The lower plate of a sack gripper carries two swinging jaws and their cylinders. Origin at its centre, X across, Y toward the jaws.
- Above: two slotted beams, 40 wide and 460 long, at X ±182, for M8 screws.
- Below: four bearing blocks with M10 screws at X ±118, 95 apart about Y ±160. The jaw shafts lie 33.3 mm under the plate.
- Levers, 15 thick, rise from the shafts at (78, −160) and (−78, 160) and swing 26° each way.
- Cylinder anchors stand on top at (78, 200) and (−78, −200), each on two M8 screws 20 apart along Y. Each cylinder pushes 1,180 N, 35 mm above the plate.
- Jaw arms, 15 thick, at X ±150 swing up outside the shafts.
- A 54 x 120 mm press cylinder passes through the middle.
- A key must reach screws at (±18, ±82) from below.
- 200 a year.

All of this can sit on one flat plate, so it is laser-cut from 12 mm 6061-T6, 404 x 460 mm, the outline of the two beams. Aluminium keeps weight off the arm.

The cylinder's push acts 41 mm above the plate's middle and bends it with 49 N m. Even a strip 100 mm wide takes that at about 20 MPa. The thickness also lets the M10 screws of the bearing blocks thread straight into the plate.

The openings follow what moves. Slots of 26 x 102 mm let the levers swing. Notches of 22 mm, open to the edge from Y ±160, let the arms rise as the jaws open. The middle opening clears the press cylinder by 4 mm all round. Four 16 mm holes let the key through. Inside corners have a 5 mm radius, so that no crack starts there.

CAD program (CadQuery, mm):

```python
"""Deck."""

from math import asin, cos, degrees, radians, sin
import cadquery as cq

CLEAR = {3: 3.4, 4: 4.5, 5: 5.5, 6: 6.6, 8: 9, 10: 11, 12: 13.5, 16: 17.5, 20: 22}
RISER_Y = 82
RISER_SCREW = 18
ACCESS_D = 16
BEAM_W = 40
BEAM_L = 460
BEAM_X = 182
DECK_T, DECK_NOTCH, LEVER_SLOT = 12, 160, (26, 114, 216)  # the slot's width, and from where to where it runs
JAW_Y = 160
PILLOW_X = 118
PILLOW_SCREWS = 95
JAW_T = 15
JAW_ARM_X = 150
LEVER_L = 90
RAM_X = 78
RAM_STROKE = 80
RAM_SHUT = 320
ANCHOR_SCREWS = 20
PRESS_BODY = (54, 120, 134)


def polar(r, angle):
    return cq.Vector(r * cos(radians(angle)), r * sin(radians(angle)), 0)


RISER_HOLES = [(a * RISER_SCREW, b * RISER_Y) for a in (-1, 1) for b in (-1, 1)]
DECK_HOLES = [(a * BEAM_X, y) for a in (-1, 1) for y in (-BEAM_L / 2 + 40, 0, BEAM_L / 2 - 40)]
PILLOW_HOLES = [(a * PILLOW_X, b * JAW_Y + c * PILLOW_SCREWS / 2) for a in (-1, 1) for b in (-1, 1) for c in (-1, 1)]
FRAME_L = 2 * BEAM_X + BEAM_W
JAW_SWING = 2 * degrees(asin(RAM_STROKE / 2 / LEVER_L))
LEVER_PIN = polar(LEVER_L, 90 - JAW_SWING / 2)
ANCHOR_PIN = LEVER_PIN - cq.Vector(RAM_SHUT + RAM_STROKE, 0, 0)
ANCHOR_HOLES = [(a * RAM_X, a * (-ANCHOR_PIN.x - JAW_Y + b * ANCHOR_SCREWS / 2)) for a in (-1, 1) for b in (-1, 1)]

slot_w, slot0, slot1 = LEVER_SLOT
deck = (
    cq.Workplane("XY")
    .box(FRAME_L, BEAM_L, DECK_T, centered=(True, True, False))
    .rarray(2 * JAW_ARM_X, BEAM_L, 2, 2)
    .rect(JAW_T + 7, BEAM_L - 2 * DECK_NOTCH)
    .cutThruAll()
    .pushPoints([(a * RAM_X, -a * (slot0 + slot1) / 2) for a in (-1, 1)])
    .rect(slot_w, slot1 - slot0)
    .cutThruAll()
    .pushPoints([(0, 0)])
    .rect(PRESS_BODY[0] + 8, PRESS_BODY[1] + 8)
    .cutThruAll()
    .edges("|Z")
    .fillet(5)
    .pushPoints(DECK_HOLES + ANCHOR_HOLES)
    .circle(CLEAR[8] / 2)
    .cutThruAll()
    .pushPoints(PILLOW_HOLES)
    .circle(10 / 2)
    .cutThruAll()
    .pushPoints(RISER_HOLES)
    .circle(ACCESS_D / 2)
    .cutThruAll()
)

result = deck
```
